- Joins a servo motor's leads to two cable receptacles, IP54, about 95 °C; 5,000 a year.
- Datum: the motor's flat top, z 0; x rearward, y towards the receptacles.
- Motor: M4 threads at x −1.5 and 23.5, y −8 and 26. Cable openings at (11.5, 9), 13 × 25 along y, and (27.5, 9), 13 across.
- Grommets: for holes of 11 × 23 and 11, in a 3 mm floor.
- Receptacles: axes at x ±20, z 20.5, on a face at y 40; flanges 38.1 square, M3 on 29.4 square, tails 28.6 across and 12 long.
- Signal board 52 × 22 at (0, −23.5): M3, 44 apart along x.
- Power board 26 × 32 at (−19.5, 4): M3, 26 apart along y; 21 high with plugs, leads looping above.
- Earth lug: M4 at (−1.5, 9).
- Room: 57 high with the lid.

The posts, bosses, collars and feet all lie along one direction of pull, so an A380 die casting gives them in one shot. The inside has 1.5° of draft and the outside 0.6°.

The box is 80 square, enough for two flanges side by side, and 39 high to back their 38.1. The floor is 3 thick, as are three walls at the rim; the receptacles' wall is 4. Feet 1 mm high stand on the motor through a soft gasket and take the M4 screws' load. Collars on the rim do the same for the lid.

The receptacles' wall is milled flat and bored 29.5. Between the bores it thickens to 8, because the M3 holes there are 7.4 deep with their drill point and must stay blind. On this side the lid's screws sit at y 29.5 and not 35.3, so that they miss the receptacles' screws.

The power board stands on posts of 6, which leaves height for its tall plugs and their leads. The signal board and the earth lug have posts of 10.

The model, in FreeCAD:

```python
"""Terminal box, built about the middle of its underside: z = 0 lies 1 above the motor's flat top, so heights here are 1 less than in the brief."""

import math
import FreeCAD as App
import Part
from FreeCAD import Vector

STOCK = 0.5
DRAFT_IN = 2
DRAFT_POCKET = 3
GASKET_GAP = 1
STOP_D, FOOT_D = 5, 8
BOX_W, BOX_H, BOX_R, BOX_DRAFT = 80, 39, 2, 0.6
BOX_X = 118.5
BOX_Y = -9
BOX_WALL, PLUG_WALL, BOX_FLOOR, BOX_CORE_DRAFT = 3, 4, 3, 1.5
PLUG_PAD_T, PLUG_PAD_W = 8, 17              # keeps the receptacles' inner screw holes blind
LID_SCREWS = [(x, y) for x in (-35.3, 35.3) for y in (-35.3, 29.5)]
LID_BOSS_D = 8.6
BOX_SCREWS = [(x, y) for x in (117, 142) for y in (-17, 17)]        # from the motor's flange face and its shaft's axis, as are BOX_X, BOX_Y and the two cable ways
POWER_WAY = 130
SIGNAL_WAY = 146
POWER_WAY_STRETCH = 12                                              # oblong, to pass the winding's plug
GROMMET_HOLE = 11
POST_D, POST_H = 7, 10
EARTH_AT, EARTH_POST_D = (-1.5, 9), 9
PLUG_PITCH, PLUG_Z = 40, BOX_H / 2
PLUG_HOLES = 29.4
PLUG_HOLE, PLUG_HOLE_DEPTH = 29.5, 13
BOARD_SCREW_PITCH = 44
BOARD_AT = (0, -23.5)
POWER_BOARD_AT = (-19.5, 4)
POWER_SCREW_PITCH = 26
POWER_POST_H = 6
CLEAR = {3: 3.4, 4: 4.5}
PITCH = {3: 0.5, 4: 0.7, 5: 0.8, 6: 1}
LID_THREAD_L, PLUG_THREAD_L, POST_THREAD_L, EARTH_THREAD_L = 7.5, 6.2, 5.5, 6


def tan(degrees):
    return math.tan(math.radians(degrees))


PLUG_SCREWS = [(sx * PLUG_HOLES / 2, sy * PLUG_HOLES / 2) for sx, sy in ((1, 1), (-1, 1), (-1, -1), (1, -1))]
PLUGS = [-PLUG_PITCH / 2, PLUG_PITCH / 2]
BOX_FLOOR_HOLES = [(x - BOX_X, y - BOX_Y) for x, y in BOX_SCREWS]
GROMMETS = [(x - BOX_X, -BOX_Y) for x in (POWER_WAY, SIGNAL_WAY)]
BOARD_POSTS = [(BOARD_AT[0] + s * BOARD_SCREW_PITCH / 2, BOARD_AT[1]) for s in (-1, 1)]
POWER_POSTS = [(POWER_BOARD_AT[0], POWER_BOARD_AT[1] + s * POWER_SCREW_PITCH / 2) for s in (-1, 1)]
POST_TOP, POWER_POST_TOP = BOX_FLOOR + POST_H, BOX_FLOOR + POWER_POST_H
LID_SEAT = BOX_H + GASKET_GAP
PLUG_FACE = App.Placement(Vector(0, BOX_W / 2, PLUG_Z), App.Rotation(Vector(1, 0, 0), -90))


def outline(corners, z, inset=0):
    """A counter-clockwise polygon of rounded corners (x, y, r), its sides moved in by inset."""
    arcs = []
    for i, (x, y, r) in enumerate(corners):
        before, after = corners[i - 1], corners[(i + 1) % len(corners)]
        u = Vector(x - before[0], y - before[1], 0).normalize()
        v = Vector(after[0] - x, after[1] - y, 0).normalize()
        nu, nv = Vector(-u.y, u.x, 0), Vector(-v.y, v.x, 0)
        corner = Vector(x, y, z) + (nu + nv) * (inset / (1 + nu.dot(nv)))
        radius = r - inset if u.cross(v).z > 0 else r + inset
        half_turn = u.getAngle(v) / 2
        trim = radius * math.tan(half_turn)
        middle = corner + (v - u).normalize() * (radius / math.cos(half_turn) - radius)
        arcs.append((corner - u * trim, middle, corner + v * trim))
    edges = []
    for i, (start, middle, end) in enumerate(arcs):
        edges.append(Part.Arc(start, middle, end).toShape())
        edges.append(Part.makeLine(end, arcs[(i + 1) % len(arcs)][0]))
    return Part.Wire(edges)


def slot(at, length, r, z):
    """An oblong along y; length is between the centres of its ends."""
    x, y0, y1 = at[0], at[1] - length / 2, at[1] + length / 2
    a, b, c, d = Vector(x + r, y0, z), Vector(x + r, y1, z), Vector(x - r, y1, z), Vector(x - r, y0, z)
    return Part.Wire([
        Part.makeLine(a, b),
        Part.Arc(b, Vector(x, y1 + r, z), c).toShape(),
        Part.makeLine(c, d),
        Part.Arc(d, Vector(x, y0 - r, z), a).toShape(),
    ])


def post(at, z, d, height, taper, direction=Vector(0, 0, 1)):
    """A round post, d wide at its root."""
    return Part.makeCone(d / 2, d / 2 - height * tan(taper), height, Vector(at[0], at[1], z), direction)


def blind_thread(d, length):
    """A tapped blind hole below z = 0: the thread, its run-out and the drill's point."""
    core, depth = (d - PITCH[d]) / 2, length + 1.5 * PITCH[d]
    point = core * tan(20)
    thread = Part.makeCylinder(d / 2, length, Vector(0, 0, -length))
    run_out = Part.makeCylinder(core, depth - length, Vector(0, 0, -depth))
    tip = Part.makeCone(0, core, point, Vector(0, 0, -depth - point))
    return thread.fuse([run_out, tip])


def box_room():
    """The box's hollow at its rim, between the bosses of the lid's screws and the receptacles' pad."""
    half, boss = BOX_W / 2, LID_BOSS_D / 2
    near, far, side = BOX_WALL - half, half - PLUG_WALL, half - BOX_WALL
    x, y0, y1 = LID_SCREWS[-1][0] - boss, LID_SCREWS[0][1] + boss, LID_SCREWS[1][1] - boss
    pad, face = PLUG_PAD_W / 2, half - PLUG_PAD_T
    right = [(x, near, BOX_R), (x, y0, 3), (side, y0, BOX_R), (side, y1, BOX_R), (x, y1, 3), (x, far, BOX_R), (pad + 2, far, BOX_R), (pad, face, 3)]
    return right + [(-x, y, r) for x, y, r in reversed(right)]


def box_casting():
    # the receptacles' side carries stock
    half, back = BOX_W / 2, BOX_W / 2 + STOCK * 1.6
    block = [(half, -half, BOX_R), (half, back, BOX_R), (-half, back, BOX_R), (-half, -half, BOX_R)]
    casting = Part.makeLoft([outline(block, 0, BOX_H * tan(BOX_DRAFT)), outline(block, BOX_H)], True, True)
    casting = casting.makeFillet(1, [e for e in casting.Edges if abs(e.CenterOfMass.z) < 1e-3])
    room = box_room()
    depth = BOX_H - BOX_FLOOR
    casting = casting.cut(Part.makeLoft([outline(room, BOX_FLOOR, depth * tan(BOX_CORE_DRAFT)), outline(room, BOX_H)], True, True))
    posts = [post(at, BOX_FLOOR, POST_D, POST_H, DRAFT_IN) for at in BOARD_POSTS]
    posts.append(post(EARTH_AT, BOX_FLOOR, EARTH_POST_D, POST_H, DRAFT_IN))
    posts += [post(at, BOX_FLOOR, POST_D, POWER_POST_H, DRAFT_IN) for at in POWER_POSTS]
    casting = casting.fuse(posts).removeSplitter()
    casting = casting.makeFillet(0.8, [e for e in casting.Edges if abs(e.CenterOfMass.z - BOX_FLOOR) < 0.1])
    # the oblong hole of the power grommet
    r = GROMMET_HOLE / 2
    casting = casting.cut(Part.makeLoft([
        slot(GROMMETS[0], POWER_WAY_STRETCH, r, 0),
        slot(GROMMETS[0], POWER_WAY_STRETCH, r + BOX_FLOOR * tan(DRAFT_POCKET), BOX_FLOOR),
    ], True, True))
    # the lid's collars, and the feet
    collars = [post(at, BOX_H, STOP_D, GASKET_GAP, DRAFT_POCKET) for at in LID_SCREWS]
    feet = [post(at, 0, FOOT_D, GASKET_GAP, DRAFT_POCKET, Vector(0, 0, -1)) for at in BOX_FLOOR_HOLES]
    return casting.fuse(collars + feet).removeSplitter()


box = box_casting()
box = box.cut(Part.makeBox(BOX_W + 2, 5, BOX_H + 2, Vector(-BOX_W / 2 - 1, BOX_W / 2, -1)))

holes = []
for x in PLUGS:
    plug = [Part.makeCylinder(PLUG_HOLE / 2, PLUG_HOLE_DEPTH, Vector(x, 0, -PLUG_HOLE_DEPTH))]
    plug += [blind_thread(3, PLUG_THREAD_L).translated(Vector(x + sx, sy, 0)) for sx, sy in PLUG_SCREWS]
    holes += [hole.transformed(PLUG_FACE.toMatrix()) for hole in plug]
for x, y in LID_SCREWS:
    holes.append(blind_thread(3, LID_THREAD_L).translated(Vector(x, y, LID_SEAT)))
for x, y in BOARD_POSTS:
    holes.append(blind_thread(3, POST_THREAD_L).translated(Vector(x, y, POST_TOP)))
holes.append(blind_thread(4, EARTH_THREAD_L).translated(Vector(EARTH_AT[0], EARTH_AT[1], POST_TOP)))
for x, y in POWER_POSTS:
    holes.append(blind_thread(3, POST_THREAD_L).translated(Vector(x, y, POWER_POST_TOP)))
for x, y in BOX_FLOOR_HOLES:
    holes.append(Part.makeCylinder(CLEAR[4] / 2, BOX_FLOOR + GASKET_GAP, Vector(x, y, -GASKET_GAP)))
holes.append(Part.makeCylinder(GROMMET_HOLE / 2, BOX_FLOOR, Vector(GROMMETS[1][0], GROMMETS[1][1], 0)))

result = box.cut(holes).removeSplitter()
Part.show(result)
```
